- Job: one of three bars that join the two side tubes of a leg-exercising machine's base and carry its sheet tray.
- Datum: the tray's underside, on the machine's centreline.
- Side tubes: 20 mm outside, axes 123 mm to each side and 1 mm below the datum.
- Tray: held by M5 screws from above, 80 mm to each side, with no room for loose nuts.
- Drive support, over one of the bars only: M5 screws come up from below, 50 mm to each side, into threads in the support.
- Rubber feet, 20 mm across, are glued under two of the bars, the drive support's among them, 98 mm to each side. The floor is 15 mm below the datum.
- Loads: 500 N along the machine through the two support screws, and 132 N downward at the same places. Tray and guide rods take the tilting.
- Indoors, wiped down. 2,400 a year, all alike if possible.

The bar has to fill the gap between two tubes, carry threads and cost little. Flat mild steel, 20 x 4 mm, sawn to 226 mm, does that: its ends touch the tubes near mid-height, where they can be welded.

The width matches the feet and resists the lengthwise pull. 250 N x 63 mm over 261 mm³, at the hole, is 60 MPa. Downward, 66 N x 48 mm over 39 mm³ adds 82 MPa. Both together stay well under the steel's 235.

Four millimetres also gives five turns of M5 thread for the tray, so no nuts are needed. The support's screws pass through 5.5 mm holes. Only one bar uses those, but drilling all three alike leaves one part to stock and no way to weld in the wrong one.

The model, in build123d:

```python
"""Cross bar."""

from build123d import *

HIGH = (Align.CENTER, Align.CENTER, Align.MAX)
CLEAR = {3: 3.4, 4: 4.5, 5: 5.5, 6: 6.6}
RAIL_Y = 123
BASE_D = 20
BAR_W = 20
BAR_T = 4
BAR_SCREW_Y = 80
GUIDE_Y = 50


def bored(d, depth):
    """A flat-bottomed hole below each current location."""
    Cylinder(d / 2, depth, align=HIGH, mode=Mode.SUBTRACT)


BAR_L = 2 * RAIL_Y - BASE_D

with BuildPart() as bar:
    Box(BAR_W, BAR_L, BAR_T, align=HIGH)
    with GridLocations(0, 2 * BAR_SCREW_Y, 1, 2):
        bored(5, BAR_T)  # M5 for the tray
    with GridLocations(0, 2 * GUIDE_Y, 1, 2):
        bored(CLEAR[5], BAR_T)

result = bar.part
```
